Part of a folding drone: a hollow arm that carries two motors, one above and one below, and houses their speed controllers. 400 a year, and the price is tight.

Datum: the fold axis (upright), x outward, at mid-height.

- It swings between washers whose faces are 48.2 mm apart.
- Fold bushes, 10 mm outside, at x = 0; lock bushes, 12 mm outside, at x = 38; both in top and bottom.
- Motor axis at x = 232. The motor block's socket takes the arm to x = 242, and a level 10 mm sleeve crosses at 232.
- Motor leads: 12 mm bushes, top and bottom, at x = 211.
- Two controllers, 55 × 25 × 9 mm each, on a heat sink's 1.6 mm tongue, enter from one side, centred at x = 141.5. Their motor plugs stand out 11 mm at the outer end. The heat sink's 94 × 40 mm flange, centred at x = 146, has M3 screws at 72 × 33 mm.
- Leads leave sideways at the root as it folds.
- Moment at the fold axis: 27 N m.
- Motors, propellers and block weigh about 0.5 kg, at the motor axis. The rotors have two blades each and turn at up to 6050 rpm, and the arm must not resonate with them.

Thrust bends the arm upward, so the tube stands on edge and uses nearly all the height between the washers: 48 mm, by 30 mm wide. That leaves 28 × 46 mm inside for the controllers.

It is carbon fibre tube, with most fibres lengthwise and at least 90 GPa that way, sawn to 254 mm and milled, which needs no mould. With a 1 mm wall, 27 N m gives about 18 MPa at the fold hole. Stiffness decides the material. Phenolic laminate tube costs less, but at its 7 GPa and 47,000 mm⁴, the arm gives only 79 N/mm at the motor axis; with 0.5 kg there it resonates at about 63 Hz, or 3800 rpm, well within the rotors' range. Sideways, where an unbalanced rotor shakes it, 23,000 mm⁴ gives only about 44 Hz, or 2650 rpm. In bending alone, carbon fibre of the same section lifts the resonances to about 227 Hz upward and 159 Hz sideways, above the rotors' 101 Hz, so it is worth its higher price. Shear and play at the root lower both figures, and the blades pulse the arm twice a turn, at up to 202 Hz, which is past the sideways resonance, so the arm's vibration still has to be tested up to there.

Carbon fibre conducts, so the edges that leads pass, at the window and the root, are rounded off and sealed with epoxy. Aluminium corrodes against it in the wet, so an aluminium heat sink has to be anodised; that is asked of its designer.

The controllers' window is 90 × 24 mm, in one side wall only. It lies at mid-height, where bending stress is least, and the flange covers it. The fold, lock and lead holes run through top and bottom in line. The sleeve's hole is 10.2 mm, which leaves room for adhesive. The root tapers to a rounded nose 12 mm behind the axis, so the leads can leave sideways.

The model, in build123d:

```python
"""Arm: carbon fibre tube, most fibres lengthwise, at least 90 GPa that way."""

from math import radians, sin, tan
from build123d import *

SIDES = (-1, 1)
CLEAR = {2: 2.4, 3: 3.4, 4: 4.5, 6: 6.6}
BOND_PLAY = 0.2  # across a round seat that is bonded with epoxy
ARM_W, ARM_H, ARM_WALL, ARM_R = 30, 48, 1, 3
MOTOR_AT, LOCK_AT, ARM_NOSE, ARM_OVERRUN = 232, 38, 12, 10
PIVOT_D = 8
BUSH_WALL = 1
WIRE_HOLE_AT = -21
WIRE_HOLE_D = 12
SINK_AT = 146
SINK_WINDOW, SINK_SCREW_PITCH = (90, 24), (72, 33)  # as the controllers pass, it leaves 13 for their supply leads to bend in, and 11 for the motors'
SINK_SCREWS = [(SINK_AT + x * SINK_SCREW_PITCH[0] / 2, z * SINK_SCREW_PITCH[1] / 2) for z in SIDES for x in SIDES]
LOCK_D = 10
SLEEVE_D = 10


def outline(*corners):
    """A face through corners (x, y, radius)."""
    with BuildSketch() as face:
        with BuildLine():
            ends = []
            for before, (x, y, radius), after in zip(corners[-1:] + corners, corners, corners[1:] + corners):
                tip = Vector(x, y)
                back, ahead = (Vector(before[:2]) - tip).normalized(), (Vector(after[:2]) - tip).normalized()
                half = radians(back.get_angle(ahead)) / 2
                ends.append((tip + back * radius / tan(half), tip + ahead * radius / tan(half)))
                if radius:
                    ThreePointArc(ends[-1][0], tip + (back + ahead).normalized() * (radius / sin(half) - radius), ends[-1][1])
            for (_, start), (end, _) in zip(ends, ends[1:] + ends):
                Line(start, end)
        make_face()
    return face.sketch


def both_ends(half):
    """The corners of a whole outline, from those in front of the x axis."""
    return [*half, *[(x, -y, r) for x, y, r in reversed(half)]]


def arm_nose(radius, half_width, length):
    """The plan of an arm's root: it is round about the pivot, so that the leads leave sideways as it folds."""
    return outline(*both_ends([(length, -half_width, 0), (0, -half_width, 0), (-radius, -half_width + radius * 0.75, radius / 2)]))


with BuildPart() as arm:
    with BuildSketch(Plane.YZ.offset(-ARM_NOSE)):
        RectangleRounded(ARM_W, ARM_H, ARM_R)
        RectangleRounded(ARM_W - 2 * ARM_WALL, ARM_H - 2 * ARM_WALL, ARM_R - ARM_WALL, mode=Mode.SUBTRACT)
    extrude(amount=ARM_NOSE + MOTOR_AT + ARM_OVERRUN)
    with BuildSketch():
        with Locations((-ARM_NOSE, 0)):
            Rectangle(2 * ARM_NOSE, ARM_W + 2)
        add(arm_nose(ARM_NOSE, ARM_W / 2, 1), mode=Mode.SUBTRACT)
    extrude(amount=ARM_H, both=True, mode=Mode.SUBTRACT)
    with BuildSketch(Plane.XZ):  # the heat sink's window and screws, in the wall that looks aft; the window's edge and the root's are rounded off and sealed with epoxy
        with Locations((SINK_AT, 0)):
            RectangleRounded(*SINK_WINDOW, 3.2)
        with Locations(*SINK_SCREWS):
            Circle(CLEAR[3] / 2)
    extrude(amount=-ARM_W, mode=Mode.SUBTRACT)
    Hole(PIVOT_D / 2 + BUSH_WALL)
    with Locations((LOCK_AT, 0)):
        Hole(LOCK_D / 2 + BUSH_WALL)
    with Locations((MOTOR_AT + WIRE_HOLE_AT, 0)):
        Hole(WIRE_HOLE_D / 2)
    with Locations(Pos(MOTOR_AT, 0) * Rot(90, 0, 0)):
        Hole((SLEEVE_D + BOND_PLAY) / 2)

result = arm.part
```
